A motor's shaft ends inside its brake, and this part carries the rotation on to a fan. Take the outer face of the brake's hub as datum: the part stands on it and is pressed against it by an M8 x 65 screw that goes into the shaft's end. The shaft, 24 mm in diameter, stands 14 mm out of the hub, and its 8 mm key 7 mm. The screw's head is 13 mm across and 8 mm high, on a washer 0.8 mm thick, and must not stand proud. The fan's driver grips the rim of a 32 mm round end at 70 mm, with two opposite dogs 6 mm wide and 6 mm long. A fixed tube with a 38 mm bore surrounds the part. Speed is 3,000 rpm, the air is damp, and 3,000 pieces are needed a year.

It is a round part with slots, so I turn it from C45 bar, mill both ends and zinc plate it. The 32 mm diameter that the fan needs leaves 3 mm all round in the fixed tube.

The screw must press the part on the hub and not on the shaft's end. The socket for the shaft is therefore 16 mm deep, 2 mm more than the shaft reaches. A slot of 8.1 x 8 mm straddles the key's end and turns the part with the shaft.

At the far end a cup of 23.5 mm, 9 mm deep, hides the 8.8 mm of head and washer. The screw then reaches 17 mm into the shaft. The rim round the cup is slotted 6.5 mm wide and 7 mm deep for the dogs. Both slots run straight across, open at the sides, so a plain cutter makes them.

The part in CadQuery (millimetres):

```python
"""Hub extension."""

import cadquery as cq

edge = 0.5  # chamfer on turned edges
shaft_d = 24
extension_d, extension_h, cup_d, cup_depth, slot_w, slot_depth = 32, 70, 23.5, 9, 6.5, 7
shaft_depth, hub_screw_hole, key_slot_w, key_slot_depth = 16, 9, 8.1, 8  # the socket ends 2 mm clear of the shaft's end, the key slot 1 mm clear of the key's


def turned(points):
    """A solid of revolution with the outline (radius, z)."""
    return cq.Workplane("XZ").polyline(points).close().revolve(360, (0, 0, 0), (0, 1, 0))


rim, cup, shaft, hole, top = extension_d / 2, cup_d / 2, shaft_d / 2, hub_screw_hole / 2, extension_h
part = turned([(shaft + edge, 0), (rim - edge, 0), (rim, edge), (rim, top - edge), (rim - edge, top), (cup + edge, top), (cup, top - edge),
               (cup, top - cup_depth), (hole, top - cup_depth), (hole, shaft_depth), (shaft, shaft_depth), (shaft, edge)])
key_slot = cq.Workplane("XY").rect(2 * extension_d, key_slot_w).extrude(key_slot_depth)
slot = cq.Workplane("XY", origin=(0, 0, top)).rect(2 * extension_d, slot_w).extrude(-slot_depth)

result = part.cut(key_slot).cut(slot)
```
